On a snow pusher, the blade's angle is locked by a loose 8 mm pin that drops in from above. The pin must stand upright under load and lift out easily. This piece guides it below the deck and ties the two chassis rails together.

- Datum: the pin's axis at the underside of the deck plate.
- Deck: 3 mm thick, with an 8.5 mm pin hole.
- The pin reaches 38.5 mm below the datum.
- Rails: 30 mm square, tops at the datum, inner faces 49 mm to either side of the pin. The piece is welded between them and must not hang below them.
- The blade pushes the pin sideways with 1,470 N, 3.5 mm above the deck's mid-thickness.
- Wet and salty; paint adds 0.07 mm a face.
- 20,000 a year.

In the deck alone, a painted hole with 0.36 mm of slack over 3 mm would let the pin lean almost 7°. A second hole well below cures that. A 25 mm square tube under the deck brings the guided length to 28 mm and the lean to about 0.7°.

The sideways force tries to tip the pin with 1,470 × 3.5 = 5.1 N·m. The tube's lower wall, some 26 mm below the deck's middle, resists that with only about 200 N, so a 1 mm wall of S355 is enough.

The tube is sawn square at 98 mm to fit between the rails, and sits 5 mm clear of their undersides. One 8.5 mm hole is drilled through both walls at mid-length, the same size as the deck's, so the pin passes all three in line and drops by its own weight. The open ends are closed by the rails when it is welded in.

The model, in FreeCAD:

```python
"""Base brace. The origin is the tube's centre, on the pin's axis and 12.5 mm below the deck's underside; x points down the pin, z runs from rail to rail."""

import FreeCAD as App
import Part
from FreeCAD import Vector

GUIDE_HOLE = 8.5
TUBE_X = 64
LOWER = 30
UPPER = 25
BRACE_WALL = 1


def rounded_bar(size, radius, start, end):
    bar = Part.makeBox(size, size, end - start, Vector(-size / 2, -size / 2, start))
    upright = [e for e in bar.Edges if e.BoundBox.ZLength > (end - start) / 2]
    return bar.makeFillet(radius, upright)


def square_tube(size, wall, start, end):
    outer = rounded_bar(size, 2 * wall, start, end)
    inner = rounded_bar(size - 2 * wall, wall, start, end)
    return outer.cut(inner)


between = LOWER
hole = GUIDE_HOLE
depth = UPPER

half = TUBE_X - between / 2
result = square_tube(UPPER, BRACE_WALL, -half, half).cut(
    Part.makeCylinder(hole / 2, depth, Vector(UPPER / 2, 0, 0), Vector(-1, 0, 0))
)
Part.show(result)
```
